Ethanol used to wipe a hand-held pipette must stay out of its USB-C socket, so the port needs a cover that a fingernail opens about 2,500 times in five years and that can't get lost. It fills a recess 16.5 mm high that runs 8.7 mm forward from the seam of the handle's shells, with a ledge about 2 mm under the handle's skin at the seam and 1 mm at the far edge. From the seam and the recess's mid-height, a 1.8 mm hole goes through the 1 mm ledge at 4.1 mm forward and 7.2 mm down, with 7 mm free behind it, and the plug needs 12.6 mm of height centred 0.8 mm up; yearly need 5,000.

A soft plug on its own tether does this in one piece, moulded in TPE. It is 0.15 mm larger than the recess at top and bottom and up to 0.1 mm at each side, so squeeze alone holds it shut. Its outside follows the handle's skin.

The tether is 1.6 mm thick and ends in a barb 2.6 mm across. The barb's cone, 1.5 mm long, lets it be pushed through the 1.8 mm hole once, and its square back then holds. It leaves 4 mm of pull, enough to lift the cover out of a recess 2 mm deep and turn it.

Turned half round on the tether, the cover's upper edge lies 8.4 - 7.2 = 1.2 mm above the tether's axis. The plug's room starts 1.7 mm above that axis, so the cover hangs clear by 0.5 mm.

A notch along the top edge, 1.1 mm deep at the seam, takes the fingernail. Its floor rises toward the outside, by 0.5 mm to the skin at the seam, and so gives the nail a lip to pull on; a floor that fell toward the outside would leave it only friction. The notch's root lies 1.7 mm under the recess's top and the lip 1.7 - 0.5 = 1.2 mm, which is the nail's room to enter; with the root only 1 mm down it would have 0.5 mm, about its own thickness. The soft material lets so low a lip out of the mould. The barb can't be stripped from a solid core: its square back would have to come through a 1.6 mm hole, tighter than the 1.8 mm one that it must hold in. So the mould's core is split along the tether's axis and opens sideways to free it.

The model, in OpenSCAD:

```openscad
// Port cover. Soft, and a little larger than its recess. It pulls out as far as the barb of its tether, and swings aside on it.
// x runs outward from the handle's axis, y = 0 is the seam with forward toward -y, and z = 0 is the recess's mid-height.

$fn = 96;

PORT_H = 16.5;
PORT_W = 8.7;
// both faces [x, y] of the ledge behind the cover
PORT_SEAT = [[18.45, 0], [18.1, -4.5], [17.5, -PORT_W]];
PORT_FLOOR = [[16.5, -10], [17.5, 0]];
TETHER_Y = -4.1;
TETHER_Z = -7.2;
TETHER_D = 1.6;
TETHER_PULL = 4;

x0 = PORT_FLOOR[0][0];
y0 = PORT_FLOOR[0][1];
x1 = PORT_FLOOR[1][0];
y1 = PORT_FLOOR[1][1];
r = TETHER_D / 2;
barb = TETHER_D / 2 + 0.5;
catch = x0 + (x1 - x0) * (TETHER_Y - barb - y0) / (y1 - y0) - TETHER_PULL;

// Centre of the circle through three points.
function centre(a, b, c) =
    let (u = b - a, v = c - a)
    a + [v[1] * (u * u) - u[1] * (v * v), u[0] * (v * v) - v[0] * (u * u)] / (2 * cross(u, v));

// Points of the arc from a through b to c, which must not pass the -x side of its centre.
function arc(a, b, c, steps = 32) =
    let (
        m = centre(a, b, c),
        from = atan2(a[1] - m[1], a[0] - m[0]),
        to = atan2(c[1] - m[1], c[0] - m[0])
    )
    [for (i = [0 : steps])
        let (t = from + (to - from) * i / steps)
        m + norm(a - m) * [cos(t), sin(t)]];

// A polygon of [x, z] points, extruded towards -y between two offsets.
module slab(points, start, end) {
    rotate([90, 0, 0])
        translate([0, 0, start])
            linear_extrude(end - start)
                polygon(points);
}

module cover() {
    difference() {
        linear_extrude(PORT_H + 0.3, center = true)
            polygon(concat(
                arc([18.4, -PORT_W - 0.1], [19.9, -4.5], [20.4, 0.1]),
                PORT_SEAT
            ));
        // nail notch, whose floor rises outward to a lip
        slab([[19.3, PORT_H], [19.3, PORT_H / 2 - 1.7], [21.5, PORT_H / 2 - 0.7], [21.5, PORT_H]], -1, PORT_W);
    }
}

module tether() {
    translate([0, TETHER_Y, TETHER_Z])
        rotate([0, 90, 0])
            rotate_extrude()
                polygon([
                    [0, catch - 1.8], [0.6, catch - 1.8], [barb, catch - 0.3], [barb, catch],
                    [r, catch], [r, 19], [0, 19]
                ]);
}

union() {
    cover();
    tether();
}
```
